The right side joins front, back, deck and covers of a 2U rack supply and hangs it on its slide. In mm: x from the centreline, y forward from the back, z up from the underside.

Rear panel flange, to y 13, and bulkhead tab, z 31–55, lie at x 209; M3 at y/z 6.5/25.05, 6.5/63.05, 345.5/43.
Covers: inner faces x 211.3, z 1.2, z 86.9; M3 at x 197, y 30 and 290; front tabs at z 0–7 and 81.1–88.1.
Deck: underside z 3.2; M3 at x 197, y 100, 315, 510.
Front panel: back face y 550; M3 at x 220.5, z 18.55, 54.9, 69.55. Rack posts start at x 225.
Slide: M4 at y 41 and 295, z 15; 64 N on the pair.

The handle pulls 150 N. Fan air needs 2,400 mm² of outlet ahead of the bulkhead. Earth path: 0.1 ohm. Dry indoor air. 300 a year.

One part has to join the rest of the case, let the air out and carry the slide. I make it from 2 mm 5052-H32 aluminium, cut and bent, with a conductive conversion coat for the earth path.

Flanges 22 mm wide turn inward at top and bottom for the deck's and covers' screws. They start at y 15, clear of the rear panel's flange. The deck's screw heads are sunk 0.2 mm below the surface, so the bottom cover lies flat over them.

At the front an ear 65 mm high turns outward between the covers' tabs, to 0.5 mm from the rack post. The handle's pull bends it to 150 x 10.5 / (65 x 2² / 6) = 36 MPa, far below yield.

The air leaves through 56 slots of 25.4 x 3.3 mm. At 81 mm² each they open about 4,560 mm². Four more are left out where the bulkhead's tab would cover them and its screw needs metal.

The part in FreeCAD (millimetres):

```python
"""Right side. Here x = 0 is its outer face, 211 mm right of the centreline; y and z are the case's."""

import FreeCAD as App
import Part
from FreeCAD import Vector
from math import radians, sqrt, tan

UP = Vector(0, 0, 1)
DOWN = Vector(0, 0, -1)
FRONT = Vector(0, 1, 0)
M3_CLEAR = 3.4
M3_CLINCH = 4.2
M4_CLINCH = 5.4
FLUSH_SEAT, FLUSH_HOLE, FLUSH_ANGLE = 5.6, 3.5, 100
FLUSH_SLOPE = tan(radians(FLUSH_ANGLE / 2))
SUNK = 0.2
WIDTH, DEPTH, HEIGHT = 425, 550, 88.1
MID = HEIGHT / 2
COVER_T = 1.2
SIDE_T = 2
COVER_PLAY = 0.3
SIDE_X = WIDTH / 2 - COVER_T - COVER_PLAY
INNER_X = SIDE_X - SIDE_T
EAR_X, EAR_HEIGHT, EAR_NOTCH = 224.5, 65, 6  # within the 450 between an EIA-310 rack's posts
RAIL, RAIL_FROM, RAIL_X = 22, 15, 197
COVER_SCREW_Y, DECK_SCREW_Y = (30, 290), (100, 315, 510)
VENT, VENT_PITCH, VENT_COUNT, VENT_Y = (25.4, 3.3), (32, 6.5), (6, 10), 345.5
BRACE_Z = 43
SLIDE_Y, SLIDE_Z = (41, 295), 15
CORNER_Y = 6.5
CORNER_Z = (MID - 19, MID + 19)
HANDLE_X = 220.5
HANDLE_BAR = 6.6
FINGER_R = 11.8
HANDLE_R = FINGER_R + HANDLE_BAR
HANDLE_WEB = 6
HANDLE_Z = (MID - 39.9, HEIGHT - HANDLE_R - FINGER_R - HANDLE_WEB / 2, MID + 39.9)
EAR_STUD_Z = (MID - 25.5, MID + 25.5)


def block(x, y, z):
    """A box between the given limits."""
    return Part.makeBox(x[1] - x[0], y[1] - y[0], z[1] - z[0], Vector(x[0], y[0], z[0]))


def flange(corner, out, rise, width, leg, t):
    """A flange bent through 90 degrees; corner is the middle of its sharp outside edge."""
    along = out.cross(rise)
    start = corner - along * (width / 2)

    def point(u, v):
        return start + out * u + rise * v

    def bend_middle(r):
        return point(-2 * t + r * sqrt(0.5), 2 * t - r * sqrt(0.5))

    profile = Part.Wire([
        Part.Arc(point(-2 * t, 0), bend_middle(2 * t), point(0, 2 * t)).toShape(),
        Part.makeLine(point(0, 2 * t), point(0, leg)),
        Part.makeLine(point(0, leg), point(-t, leg)),
        Part.makeLine(point(-t, leg), point(-t, 2 * t)),
        Part.Arc(point(-t, 2 * t), bend_middle(t), point(-2 * t, t)).toShape(),
        Part.makeLine(point(-2 * t, t), point(-2 * t, 0)),
    ])
    return Part.Face(profile).extrude(along * width)


def slot(y, z, length, width, t):
    """A slot along y through the side, centred on y, z."""
    r = width / 2
    half = length / 2 - r
    a, b = Vector(-t, y - half, z - r), Vector(-t, y + half, z - r)
    c, d = Vector(-t, y + half, z + r), Vector(-t, y - half, z + r)
    profile = Part.Wire([
        Part.makeLine(a, b),
        Part.Arc(b, Vector(-t, y + length / 2, z), c).toShape(),
        Part.makeLine(c, d),
        Part.Arc(d, Vector(-t, y - length / 2, z), a).toShape(),
    ])
    return Part.Face(profile).extrude(Vector(t, 0, 0))


t, low, high, rail_to = SIDE_T, COVER_T, HEIGHT - COVER_T, DEPTH - EAR_NOTCH
rail_x, (columns, rows) = RAIL_X - SIDE_X, VENT_COUNT
vents = [(VENT_Y + i * VENT_PITCH[0], MID + (j - (rows - 1) / 2) * VENT_PITCH[1])
         for i in range(columns) for j in range(rows) if i or not 3 <= j < rows - 3]

side = block((-t, 0), (0, RAIL_FROM), (low + 2.5 * t, high - 2.5 * t))
parts = [
    block((-t, 0), (RAIL_FROM, rail_to), (low + 2 * t, high - 2 * t)),
    block((-t, 0), (rail_to, DEPTH - 2 * t), (MID - EAR_HEIGHT / 2, MID + EAR_HEIGHT / 2)),
    flange(Vector(-t, DEPTH, MID), FRONT, Vector(1, 0, 0), EAR_HEIGHT, EAR_X - INNER_X, t),
]
holes = []
for z, out in ((low, DOWN), (high, UP)):
    parts.append(flange(Vector(0, (RAIL_FROM + rail_to) / 2, z), out, Vector(-1, 0, 0),
                        rail_to - RAIL_FROM, RAIL, t))
    for y in COVER_SCREW_Y:
        holes.append(Part.makeCylinder(M3_CLINCH / 2, t, Vector(rail_x, y, z), out * -1))
side = side.multiFuse(parts).removeSplitter()

for y, z in vents:
    holes.append(slot(y, z, *VENT, t))
for y, z in [(VENT_Y, BRACE_Z)] + [(CORNER_Y, z) for z in CORNER_Z]:
    holes.append(Part.makeCylinder(M3_CLEAR / 2, t, Vector(-t, y, z), Vector(1, 0, 0)))
for y in SLIDE_Y:
    holes.append(Part.makeCylinder(M4_CLINCH / 2, t, Vector(-t, y, SLIDE_Z), Vector(1, 0, 0)))
for z in (*EAR_STUD_Z, HANDLE_Z[1]):
    holes.append(Part.makeCylinder(M3_CLEAR / 2, t, Vector(HANDLE_X - SIDE_X, DEPTH - t, z), FRONT))

sink_r = FLUSH_SEAT / 2 + SUNK * FLUSH_SLOPE
sink_depth = (sink_r - FLUSH_HOLE / 2) / FLUSH_SLOPE
for y in DECK_SCREW_Y:
    place = Vector(rail_x, y, low)
    sink = Part.makeCone(sink_r, FLUSH_HOLE / 2, sink_depth, place, UP)
    holes.append(sink.fuse(Part.makeCylinder(FLUSH_HOLE / 2, t, place, UP)))

result = side.cut(holes)
Part.show(result)
```
